We pick up ceramic sample boats from below. A boat is 54 long, 11 wide and 8 high, with its lower edges rounded by 4.5 mm; it may still be too hot to touch. Datum: the middle of its underside, x along the boat, y backwards, z up.

The part hangs on a flat plate whose front face is at y = 9, with 3.4 mm holes at x = -6 and 6, z = 9. The plate is 2 mm thick. Spring fingers press the boat down between x = 17 and 23 on both sides.

It descends 15 mm behind the boat, comes forward 6 mm below its seated height, then rises. Openings in the trays are 27 mm long.

Empty, it also pushes a feed bar along x with up to 44 N. It drops into a cut-out 26 mm long, 5.5 mm deep, and hovers 1 mm over the floor. That floor is 4.5 mm above a deck on which guides stand 5 mm high, 11.6 mm apart. 150 a year.

Two jobs meet in one piece: a trough above for the boat and a rib below for the bar. I mill it from aluminium, which takes the heat of a returning boat.

It is 24 mm long, so it passes the tray openings with 1.5 mm at each end, stays between the fingers, and has 1 mm of play each way in the cut-out. The trough is 11.6 mm wide, with the boat's own 4.5 mm rounding. Its front lip is 5 mm high, because it must slip under the boat from 6 mm below. The back wall rises to 13 mm and has two M3 threads through its 3.2 mm.

The rib is 5 mm wide and reaches 9.5 mm down. Its end passes 0.5 mm over the guides and keeps the trough well above them. The 44 N on 5 x 4.5 mm of its end is 2 MPa.

The whole section is milled standing on end, so inside corners have radii of 3.5 mm or more.

The part in OpenSCAD (millimetres):

```openscad
// Cradle. The lower jaw: a trough for the boat, with a rib below that drives the sliding rod. The boat's keel is the origin.

$fn = 96;

BOAT_W = 11;
BLADE_T = 2;
CRADLE_L = 24;
CRADLE_BACK = 9;
CRADLE_RIB = [5, 9.5];
CRADLE_SCREW = [6, 9];
CRADLE_TOP = 13;
RIB_R = 3.5;
TROUGH_R = 4.5;
eps = 0.01;

rib = CRADLE_RIB[0] / 2;
deep = CRADLE_RIB[1];
seat = BOAT_W / 2 + 0.3;

// The jaw's section (y, z), with the rib's inner corners rounded.
module body() {
    offset(r = -RIB_R) offset(delta = RIB_R)
        polygon([
            [-rib, -deep], [rib, -deep], [rib, -4],
            [CRADLE_BACK, 0], [CRADLE_BACK, CRADLE_TOP],
            [0, CRADLE_TOP], [0, 5],
            [-8.5, 5], [-8.5, 0], [-rib, -4]
        ]);
}

// The boat's trough; its upper rounding lies above the jaw.
module trough() {
    offset(r = TROUGH_R) offset(delta = -TROUGH_R)
        translate([-seat, 0])
            square([2 * seat, CRADLE_TOP + TROUGH_R + 1]);
}

// Screw holes along Y, from the trough out through the back and the blade.
module holes(d, depth) {
    for (s = [-1, 1])
        translate([s * CRADLE_SCREW[0], seat - eps, CRADLE_SCREW[1]])
            rotate([-90, 0, 0])
                cylinder(d = d, h = depth + eps);
}

difference() {
    rotate([90, 0, 90])
        linear_extrude(CRADLE_L, center = true)
            difference() {
                body();
                trough();
            }
    holes(3, BLADE_T + CRADLE_BACK - seat);
}
```
